A robot's wrist has two small drives at right angles, and their front needs a light cover that keeps fingers and spray off. The pitch drive lies along x at the origin and the roll drive along y at z -54, its output toward the front at y -23; their metal rings are 50 mm across and 9 mm wide, and the frame has screw holes at x ±16.5, z -30.5, with its front face at y -4.5. The wrist swings 80 degrees either way between forearm walls at x ±22.9 and under a roof 31 mm from the pitch axis, while the hand's disc turns in front of y -23.1 and its palm under the roll drive, 29.5 mm from that drive's axis; a back cover meets this one at y 1, and 300 are needed a year.

At 300 a year a cover this small doesn't repay a mould, so I sinter it in PA12 and paint it.

The upper barrel has a radius of 28 mm and runs to x ±22.3. That leaves 0.6 mm to the forearm's walls, 3 mm to the roof and, inside the 2 mm skin, 1 mm round the metal ring. Its ends are open for the pitch drive. The lower barrel, of radius 28.5 mm, is open at the front, where the roll drive's output comes out, and stops 0.8 mm short of the hand's disc; the palm passes 1 mm under it. A neck with rounded corners joins the two.

Two bosses, 4.4 mm across, stand on the frame's face. Each has a 1.7 mm pilot hole, 6.6 mm deep, for a 2.2 mm thread-forming screw that comes from behind through back cover and frame, so no screw shows at the front.

The model, in build123d:

```python
"""Wrist cover front."""

import math
from dataclasses import dataclass
from functools import cache
from build123d import *

WRIST = 54  # wrist pitch axis to wrist roll axis
WALL = 2  # covers
SPLIT = 1  # front and back halves meet just behind the widest line
DRAFT, SKIN_DRAFT = (math.tan(math.radians(a)) for a in (0.6, 1))  # of bosses and flat walls; of moulded skins
WRIST_BARREL = (28, 22.3)
ROLL_BARREL = (28.5, -22.3, 33, 6)  # round the wrist roll drive
Y = Vector(0, 1, 0)
Z = Vector(0, 0, 1)
FAR = 1500


def rod(start, end, d):
    start, end = Vector(start), Vector(end)
    return Solid.make_cylinder(d / 2, (end - start).length, Plane(start, z_dir=end - start))


def post(start, along, d, length=130):
    """A boss, or the pin of a hole, that widens by the draft."""
    return Solid.make_cone(d / 2, d / 2 + length * DRAFT, length, Plane(start, z_dir=along))


def block(x0, x1, y0, y1, z0, z1):
    return Solid.make_box(abs(x1 - x0), abs(y1 - y0), abs(z1 - z0), Plane((min(x0, x1), min(y0, y1), min(z0, z1))))


def outline(points):
    """A flat face through points (u, v) or (u, v, corner radius)."""
    with BuildSketch() as sketch:
        Polygon(*[p[:2] for p in points], align=None)
        for p in points:
            if len(p) > 2 and p[2]:
                fillet(sketch.vertices().sort_by_distance((p[0], p[1], 0))[0], p[2])
    face = sketch.sketch.face()
    return face if face.normal_at().Z > 0 else -face


def both_sides(points):
    """A half outline and its mirror image."""
    return [*points, *((-p[0], *p[1:]) for p in reversed(points) if p[0])]


def prism(face, axis, start, end):
    """A flat face drawn out along an axis. Its (u, v) are (y, z) along X, (x, z) along Y and (x, y) along Z."""
    start, end = sorted((start, end))
    plane = {"X": Plane.YZ.offset(start), "Y": Plane.XZ.offset(-end), "Z": Plane.XY.offset(start)}[axis]
    return Solid.extrude(plane * face, plane.z_dir * (end - start))


def turned(points, axis=Z, centre=(0, 0, 0)):
    """A round solid from its half section (radius, place along the axis[, corner radius])."""
    solid = Solid.revolve(Plane.XZ * outline(points), 360, Axis.Z)
    return solid.moved(Plane(centre, z_dir=axis).location)


def barrel(size, wall=0.0, round_end=-1, shut=True, centre=(0, 0, 0)):
    """A barrel along Y, rounded at one end; with wall, its room, which runs out at the other end unless that is shut."""
    r, front, back, edge = size
    tip, base = (front, back) if round_end < 0 else (back, front)
    base += round_end * (wall if shut else -wall)
    return turned([(0, base), (r - wall, base), (r - wall, tip - round_end * wall, edge - wall), (0, tip - round_end * wall)], Y, centre)


def joined(*solids):
    return solids[0].fuse(*solids[1:])


def hinge_barrel(size, wall):
    r, half = size
    return rod((-half - wall, 0, 0), (half + wall, 0, 0), 2 * (r - wall))


@cache
def wrist_skin(wall=0.0):
    half = WRIST_BARREL[1] - 0.5 - wall
    neck = prism(outline(both_sides([(half, -half + 1, 7 - wall), (half, half + 4, 7 - wall)])), "Z", -WRIST, 0)
    return joined(hinge_barrel(WRIST_BARREL, wall), barrel(ROLL_BARREL, wall, 1, False, (0, 0, -WRIST)), neck)


TAPPING_HEAD = {2.2: (4.2, 1.8), 2.9: (5.5, 2.4)}


def facing(at, z_dir, x_dir=None):
    return Plane(at, z_dir=z_dir).location if x_dir is None else Plane(at, x_dir=x_dir, z_dir=z_dir).location


BOARD_T = 1.6
CAP_DEPTH = 4.8


@dataclass(frozen=True)
class Drive:
    """One size of joint drive. Its origin is the middle of the output face, Z points out, and places along it are depths below that face."""
    name: str
    can: float
    flange: float
    flange_t: float
    ring_w: float  # of the link's ring behind the flange, which lies round the drive's middle
    screw: float
    mount_angles: tuple
    out_circle: float
    out_angles: tuple
    pilot: tuple  # diameter, height
    dowel: tuple  # through the output flange, from the carrier into the link: diameter, length, height over the face
    dowel_angles: tuple
    dogs: int  # on the back of the reducer's ring; they key it to the housing
    cap_screws: int
    nut_t: float
    bearing: tuple  # crossed rollers: bore, outside, width
    gears: float  # length of the reducer
    plate: float  # where the carrier's plate ends
    motor: tuple  # outside, stack, end winding, stator bore, rotor bore
    ball: tuple  # rotor bearings: bore, outside, width
    tube: tuple  # cable tube: outside, wall
    leads: tuple  # the block in which the bus leads leave the board: radius of its middle, radial length, width, height
    screws: tuple  # lengths: flange, cap
    ratio: float
    rating: tuple  # N m rated and peak, degrees a second

    bearing_end = property(lambda s: s.nut_t + s.bearing[2])
    out_t = property(lambda s: s.nut_t + round(0.4 * s.bearing[2]))
    gear_end = property(lambda s: s.bearing_end + s.gears)
    rib = property(lambda s: s.gear_end + 2)
    stator = property(lambda s: s.rib + 1.5 + s.motor[2])
    motor_end = property(lambda s: s.stator + s.motor[1] + s.motor[2])
    rotor = property(lambda s: (s.stator - s.motor[2] + 3, s.motor_end - 3))
    hub_end = property(lambda s: s.motor_end - 1.6)
    ball_end = property(lambda s: s.hub_end - 3 - s.ball[2] / 2)
    board = property(lambda s: s.motor_end + 1.1)
    length = property(lambda s: round(s.board + BOARD_T + CAP_DEPTH, 1))
    seat = property(lambda s: (s.length - s.ring_w) / 2)
    mount_r = property(lambda s: (s.can + s.flange) / 4 + (0.25 if s.screw > 3 else 0))
    nut_thread = property(lambda s: s.bearing[1] + 1)
    seal = property(lambda s: (s.bearing[0] + s.bearing[2] / 2 + 1, s.bearing[1] - s.bearing[2] / 2 - 1.5))
    cap_d = property(lambda s: min(s.motor[0] + 2, s.can - 2.4))  # the board lies on the ledge between this and the stator's bore
    foot_r = property(lambda s: s.out_circle / 2 + 1.75 * s.screw)
    dog_angles = property(lambda s: range(0, 360, 360 // s.dogs))
    gap_r = property(lambda s: min(s.bearing[1], s.motor[0]) / 2 - 0.05)  # the gaps for the dogs stop short of both seats
    cap_angles = property(lambda s: range(180 // s.cap_screws, 360, 360 // s.cap_screws))


MINI = Drive("Mini", 40, 50, 2.5, 9, 2.5, (45, 135, 225, 315), 18, (65, 115, 245, 295), (8, 1.5), (2, 12, 3), (0,), 4, 3, 3, (25, 36, 5), 13, 10,
             (36, 8, 3, 25, 18), (8, 12, 3.5), (5, 0.4), (11.5, 6, 9, 5), (8, 4), -100, (2.4, 4.8, 300))
WRIST_SCREWS = ((16.5, -30.5), (-16.5, -30.5))
TAPPING_LENGTHS = (9.5, 13, 16, 19, 22, 25, 32, 38, 45, 50)


@dataclass(frozen=True)
class Tie:
    """A thread-forming screw from behind: through the back half and the link, into a boss of the front half."""
    x: float
    z: float
    front: float
    back: float
    d: float = 2.9
    spare: float = 1.5  # the pilot hole's depth beyond the tip

    bite = property(lambda t: round(2.3 * t.d, 1))
    length = property(lambda t: next(n for n in TAPPING_LENGTHS if n >= t.back - t.front + t.bite + 2))
    head = property(lambda t: facing((t.x, t.front - t.bite + t.length, t.z), Y))
    head_d = property(lambda t: TAPPING_HEAD[t.d][0])
    screw = property(lambda t: f"TAPPING {t.d}x{t.length}")

    def tower(self):
        return post((self.x, self.back, self.z), Y, self.head_d + 2.5)

    def well(self):
        seat, shank, head = self.head.position.Y, self.d / 2 + 0.2, self.head_d / 2 + 0.25
        return turned([(0, self.back), (shank, self.back), (shank, seat), (head, seat), (head + 120 * DRAFT, seat + 120), (0, seat + 120)], Y, (self.x, 0, self.z))

    def pilot(self):
        return rod((self.x, self.front, self.z), (self.x, self.front - self.bite - self.spare, self.z), round(0.78 * self.d, 1))

    def bosses(self):
        return [post((self.x, self.front, self.z), -Y, 2 * self.d), self.tower()]

    def holes(self):
        return [self.pilot(), self.well()]


def ties(spots, front, back, d=2.9):
    return [Tie(x, z, front, back, d) for x, z in spots]


def shell(skin, fixings, cuts=(), pads=()):
    """A body less its room, with the bosses of its screws standing in the room."""
    with BuildPart() as room:
        add(skin(WALL))
        add([*(boss for fixing in fixings for boss in fixing.bosses()), *pads], mode=Mode.SUBTRACT)
    with BuildPart() as part:
        add(skin())
        add(room.part, mode=Mode.SUBTRACT)
        for cut in cuts:
            add(cut, mode=Mode.SUBTRACT)
        add([hole for fixing in fixings for hole in fixing.holes()], mode=Mode.SUBTRACT)
    return part.part


def part_of(whole, *boxes, side=1):
    """What lies of a shell within the boxes; side -1 gives its mirror image."""
    with BuildPart() as part:
        add(whole)
        for box in boxes:
            add(box, mode=Mode.INTERSECT)
        if side < 0:
            mirror(about=Plane.YZ, mode=Mode.REPLACE)
    return part.part


def front_of(y=SPLIT):
    return block(-FAR, FAR, -FAR, y, -FAR, FAR)


WRIST_TIES = ties(WRIST_SCREWS, -MINI.ring_w / 2, MINI.ring_w / 2, 2.2)


@cache
def wrist_shell():
    return shell(wrist_skin, WRIST_TIES)


result = part_of(wrist_shell(), front_of())
```
